A dust cover lies sunk in the top of a vacuum pump, 692 mm across and with nothing round its edge to get hold of. It needs a grip in the middle.

- Cover: aluminium sheet, 1.5 thick, flat in the middle. It must not be pierced, or dust gets in.
- Load: the cover weighs 1.6 kg. Allow 50 N for a snatched lift.
- Use: one gloved hand, from above.
- Room: the cover's upper face is 997 above the ground, and the pump may stand no higher than 1,150 in store.
- Indoors, on a dusty shop floor.
- 60 a year, for the least money.

A gloved hand needs width and depth more than strength, so this is a plain hoop of 6 mm aluminium wire. It leaves 114 between the legs and 37 under the bar. Its top is 43 above the cover, or 1,040 above the ground, well under the limit.

With the 50 N snatch taken at the middle of a 120 span, the stress is 50 × 120 ÷ 4 ÷ 21.2 = 71 MPa. Alloy 5052-H32 yields at roughly 190 MPa.

Aluminium lets the two square-cut ends be welded straight to the sheet, so the cover isn't pierced. Thicker wire would need more heat at the weld than a 1.5 sheet takes easily.

The two bends have a 24 radius, which stretches the outside by 3 ÷ 24 = 12.5%. At a 12 radius it would be 25%, and this work-hardened alloy would be likely to crack. The bender makes it in one run, with no tool of its own. It is painted with the cover.

The part in CadQuery (millimetres):

```python
"""Cover handle. z = 0 is the cover's upper face, 997 above the ground."""

import cadquery as cq

GRIP_D = 6
GRIP_W = 120
GRIP_H = 40


def cover_handle_path():
    radius = 4 * GRIP_D
    return (
        cq.Workplane("XZ")
        .moveTo(-GRIP_W / 2, 0)
        .lineTo(-GRIP_W / 2, GRIP_H - radius)
        .tangentArcPoint((-GRIP_W / 2 + radius, GRIP_H), relative=False)
        .lineTo(GRIP_W / 2 - radius, GRIP_H)
        .tangentArcPoint((GRIP_W / 2, GRIP_H - radius), relative=False)
        .lineTo(GRIP_W / 2, 0)
    )


path = cover_handle_path()
d = GRIP_D

result = cq.Workplane("XY", origin=(-GRIP_W / 2, 0, 0)).circle(d / 2).sweep(path)
```
